A cargo drone's 10 kg battery slides down between two upright rails. This bracket carries one rail on the side of an arm's root block and catches the battery's latch.

Datum: on the rail's back face, midway between its two screws; x along that face, y away from the battery, z up.
- Rail: 40 mm wide, on the plane y = 0, with M4 screws at x = ±14, z = 0.
- Root block: a flat side at 45° to the rail face, ending at x = -40.3, y = 22.3. M5 threads at x = -74.9, y = -12.3, z = ±24.
- Latch: an 18 mm wide barb reaches 2.5 mm past y = 0, its flat top at z = 29.2.
- Decks at z = ±40 pass over the root block.
- Load: half the battery at 3 g, 150 N down on the rail.
- The same part, turned upside down, must serve the battery's other end.
- Outdoors, in rain; 800 a year.

The rail face, the 45° foot and a sloping back make a closed triangle in plan, and that section is constant over the height. So I extrude it in 6061, saw it to 79 mm, within 0.2 mm, and mill the openings. The full 80 mm between the decks would leave no play: the decks also cover the foot, and a bracket sawn long would hold them off the root block. The foot's 5.5 mm holes let the bracket sit 0.25 mm high or low on its M5 screws, and even then its end stays 0.15 mm clear of the deck. A closed triangle resists the rail's twist far better than a bent strip.

The load is small: 150 N at 75 mm is 11 N m, or about 235 N on each of two foot screws 48 mm apart. Walls of 4 mm and a 5 mm foot are therefore set by threads and screw heads. One rail screw has the 4 mm wall, nearly six pitches of M4; the other reaches into the solid toe. Triangular windows turn the back wall into a truss and save weight.

The latch window is 25 by 10.5 mm and leaves 0.3 mm above the barb. There is a second one mirrored below the middle, so the part works either way up.

CAD program (CadQuery, mm):

```python
"""Guide bracket. Its axes run as the brief's do, but start at the battery's middle: the rail's back face is at y = 141."""

import math
import cadquery as cq

PACK_X = 263  # middle of a battery, on the diagonal between two arms
CLEAR = {3: 3.4, 4: 4.5, 5: 5.5, 6: 6.6, 8: 9}
ROOT_OUT = 273
ROOT_W = 42
ROOT_H = 40
GUIDE_PLAY = 0.5  # to the deck at each end, so that a bracket sawn long can't hold it off the root block
GUIDE_FACE, GUIDE_TIP, GUIDE_TIP_T, GUIDE_WALL = 141, 30, 6, 4  # in the battery's axes
GUIDE_FOOT_X, GUIDE_FOOT_T, GUIDE_SCREW = 215, 5, (224, 24)
GUIDE_WINDOWS = [[(-29, 36), (-29, 2), (15, 2)], [(-19, 36), (21, 5), (21, 36)]]  # upper half of the truss
CATCH_W, CATCH_Z = 22, (19, 29.5)  # window for the latch's barb
RAIL_SCREW = 14
BOTH = (-1, 1)


def polar(r, angle):
    return r * math.cos(math.radians(angle)), r * math.sin(math.radians(angle))


def spun(point, angle):
    (c, s), (x, y) = polar(1, angle), point[:2]
    return (c * x - s * y, s * x + c * y, *point[2:])


def beside_root(x, out):
    """A point that lies so far off a root block's side, in the axes of the battery next to it."""
    u, v = spun((x, -ROOT_W - out), 45)
    return u - PACK_X, v


GUIDE_HEEL = GUIDE_FACE * math.sqrt(2) + ROOT_W + GUIDE_FOOT_T  # where the foot meets the battery's side
GUIDE_FOOT_WAY = spun((0, 1, 0), 45)


def guide_section():
    corner, tip = beside_root(ROOT_OUT, 0), (GUIDE_TIP, GUIDE_FACE + GUIDE_TIP_T)
    slope = (corner[1] - tip[1]) / (tip[0] - corner[0])
    inside = lambda x: (x, tip[1] + (tip[0] - x) * slope - GUIDE_WALL)
    outer = [
        beside_root(GUIDE_FOOT_X, 0),
        beside_root(GUIDE_FOOT_X, GUIDE_FOOT_T),
        beside_root(GUIDE_HEEL, GUIDE_FOOT_T),
        (GUIDE_TIP, GUIDE_FACE),
        tip,
        corner,
    ]
    inner = [(-52, GUIDE_FACE + GUIDE_WALL), (8, GUIDE_FACE + GUIDE_WALL), inside(8), inside(-39)]
    return outer, inner


def guide_windows():
    windows = cq.Workplane("XZ", origin=(0, GUIDE_FACE + GUIDE_WALL, 0))
    for points in GUIDE_WINDOWS:
        windows = windows.polyline(points).close()
    return windows.extrude(-25).edges("|Y").fillet(2.7)


def catch_windows():
    return (
        cq.Workplane("XZ", origin=(0, GUIDE_FACE, 0))
        .pushPoints([(0, s * sum(CATCH_Z) / 2) for s in BOTH])
        .rect(CATCH_W + 3, CATCH_Z[1] - CATCH_Z[0])
        .extrude(-GUIDE_WALL - 0.3)
        .edges("|Y")
        .fillet(2.7)
    )


outer, inner = guide_section()
pocket = cq.Workplane("XY").polyline(inner).close().extrude(ROOT_H - GUIDE_PLAY, both=True).edges("|Z").fillet(1.2)
bracket = cq.Workplane("XY").polyline(outer).close().extrude(ROOT_H - GUIDE_PLAY, both=True).cut(pocket)

windows = guide_windows()
bracket = bracket.cut(windows).cut(windows.mirror("XY")).cut(catch_windows())

# M4 threads for the rail
for s in BOTH:
    depth = GUIDE_WALL if s < 0 else 11
    bracket = bracket.cut(
        cq.Workplane("XZ", origin=(s * RAIL_SCREW, GUIDE_FACE, 0)).circle(4 / 2).extrude(-depth)
    )

# M5 clearance holes through the foot
foot = cq.Plane(
    origin=(*beside_root(GUIDE_SCREW[0], GUIDE_FOOT_T), 0), xDir=(0, 0, 1), normal=GUIDE_FOOT_WAY
)
bracket = bracket.cut(
    cq.Workplane(foot)
    .pushPoints([(s * GUIDE_SCREW[1], 0) for s in BOTH])
    .circle(CLEAR[5] / 2)
    .extrude(GUIDE_FOOT_T)
)

result = bracket
```
